Connect the piston of a 40 mm air cylinder to the yoke that carries the tool. Lengths are from the rod's front end, which rests on the floor of a slot in the yoke.

The slot is 9.4 mm wide and 3.5 mm deep and must keep the rod from turning; an M6 screw enters the rod by 12.8 mm. The rod slides in a 12.05 mm bush and a 12 mm lip seal, which passes over the front end at assembly.

At 285 mm the rod needs a shoulder for the piston stack, 25 mm long with an 8 mm bore, followed by a 1.6 mm washer and an M8 locking nut 9.2 mm high. Two 8 mm O-rings seal on the rod inside the stack, within 21 mm of the shoulder, and go on over the thread. The nut clamps with 10.5 kN.

Air pushes with 1,257 N and pulls with 1,144 N; guides take most of the side load. 1,000 a year.

The forces are small for a 12 mm rod: 1,257 N gives 11 MPa, and it would buckle only at about 25 kN. The clamp decides the material. In the 6.4 mm undercut beside the thread, 10.5 kN over 32 mm² is 326 MPa, so the 420 stainless is bought quenched and tempered. The rod is turned, then ground to 11.96 mm and polished for the seal.

Two flats, 9 mm across and 4 mm long, key the front end with 0.2 mm to spare on each side. They lie on a nose 1 mm thinner than the rod, followed by a 20° taper, so that their edges never touch the seal's lips.

Behind the shoulder, 23 mm of plain 8 mm seat carries both O-rings. The undercut's 20° ramp leads them up from the thread. The stub is 37.5 mm long, and 1.7 mm of it shows past the nut.

The model, in OpenSCAD:

```openscad
// Piston rod. Piston rod along +z from its tapped front end, which has two flats; the piston's stub ends in M8.

$fn = 96;

RUN_FIT = 0.04;  // off a shaft that slides or slips in
EDGE_BREAK = 0.3;  // chamfer of small edges and mouths
DRILL_POINT = 140;
M6 = [6, 1, 5];
M8 = [8, 1.25, 6.8];
RUN_OUT = 2;  // pitches of drilled hole under a thread
BODY_L = 296;
CAP_T = 15;
REAR_SPIGOT = 9.5;
ROD_D = 12;
STUB_D = 8;
STUB_L = 37.5;
STUB_PLAIN = 23;
SHOULDER_R = 0.4;
// rounded thread undercut
UNDERCUT_D = 6.4;
UNDERCUT_FLAT = 1;
UNDERCUT_R = 1.2;
// degrees; the O-rings ride up the first onto their seat
SEAT_RAMP = 20;
THREAD_RAMP = 30;
// 20 degree lead-in where a seal passes
TAPER = 0.5;
TAPER_L = 1.4;
// the flats lie on a nose that is too thin to touch the seal's lips
ROD_FLATS = 9;
ROD_NOSE_L = 4;
ROD_THREAD = 15;
HALF_L = 8.5;
SLEEVE_BASE = 4;
BUFFER_T = 1.5;
YOKE_GAP = 1.5;
KEY_SLOT_DEPTH = 4.5;
PISTON_X = BODY_L - REAR_SPIGOT - BUFFER_T - HALF_L;
YOKE_X = -CAP_T - YOKE_GAP;
ROD_X = YOKE_X - KEY_SLOT_DEPTH;
ROD_L = PISTON_X - HALF_L - SLEEVE_BASE - ROD_X;
eps = 0.01;

function drill_depth(thread, depth) = depth + RUN_OUT * thread[1];

// Points of an arc that rounds the corner between its two neighbours.
function fillet(before, corner, after, r, steps = 12) =
    let (
        u = (before - corner) / norm(before - corner),
        v = (after - corner) / norm(after - corner),
        half = acos(u * v) / 2,
        centre = corner + (u + v) / norm(u + v) * r / sin(half),
        from = corner + u * r / tan(half) - centre,
        to = corner + v * r / tan(half) - centre,
        start = atan2(from[1], from[0]),
        sweep = sign(cross(from, to)) * (180 - 2 * half)
    )
    [for (i = [0:steps]) centre + r * [cos(start + sweep * i / steps), sin(start + sweep * i / steps)]];

// Plain hole up from z = 0, with a 45 degree mouth and a drill's point of that angle if wanted.
module hole(d, depth, mouth = 0, point = 0) {
    tip = point > 0 ? d / 2 / tan(point / 2) : 0;
    rotate_extrude()
        polygon([
            [0, -eps],
            [d / 2 + (mouth > 0 ? mouth + eps : 0), -eps],
            [d / 2, mouth],
            [d / 2, depth],
            [0, depth + tip]
        ]);
}

module tapped_hole(thread, depth, mouth = EDGE_BREAK, point = DRILL_POINT) {
    hole(thread[0], depth, mouth);
    hole(thread[2], drill_depth(thread, depth), point = point);
}

function nose_section() =
    let (r = (ROD_D - RUN_FIT) / 2)
    [[r - TAPER - EDGE_BREAK, 0], [r - TAPER, EDGE_BREAK], [r - TAPER, ROD_NOSE_L], [r, ROD_NOSE_L + TAPER_L]];

// From the rod's shoulder: the piston's seat, the undercut between its two ramps, and the thread.
function stub_section() =
    let (
        seat = (STUB_D - RUN_FIT) / 2,
        major = M8[0] / 2,
        root = UNDERCUT_D / 2,
        plain = ROD_L + STUB_PLAIN,
        end = ROD_L + STUB_L,
        neck = plain + (seat - root) / tan(SEAT_RAMP),
        thread = neck + UNDERCUT_FLAT + (major - root) / tan(THREAD_RAMP)
    )
    [[seat, ROD_L], [seat, plain], [root, neck], [root, neck + UNDERCUT_FLAT], [major, thread], [major, end - 1], [major - 1, end]];

module section() {
    stub = stub_section();
    shoulder = [(ROD_D - RUN_FIT) / 2, ROD_L];
    polygon(concat(
        [[0, 0]],
        nose_section(),
        [shoulder],
        fillet(shoulder, stub[0], stub[1], SHOULDER_R),
        [stub[1]],
        fillet(stub[1], stub[2], stub[3], UNDERCUT_R),
        fillet(stub[2], stub[3], stub[4], UNDERCUT_R),
        [stub[4], stub[5], stub[6]],
        [[0, ROD_L + STUB_L]]
    ));
}

module rod() {
    difference() {
        rotate_extrude() section();
        for (side = [-1, 1])
            translate([0, side * (ROD_FLATS + ROD_D) / 2, 0])
                cube([ROD_D, ROD_D, 2 * ROD_NOSE_L], center = true);
        tapped_hole(M6, ROD_THREAD);
    }
}

rod();
```
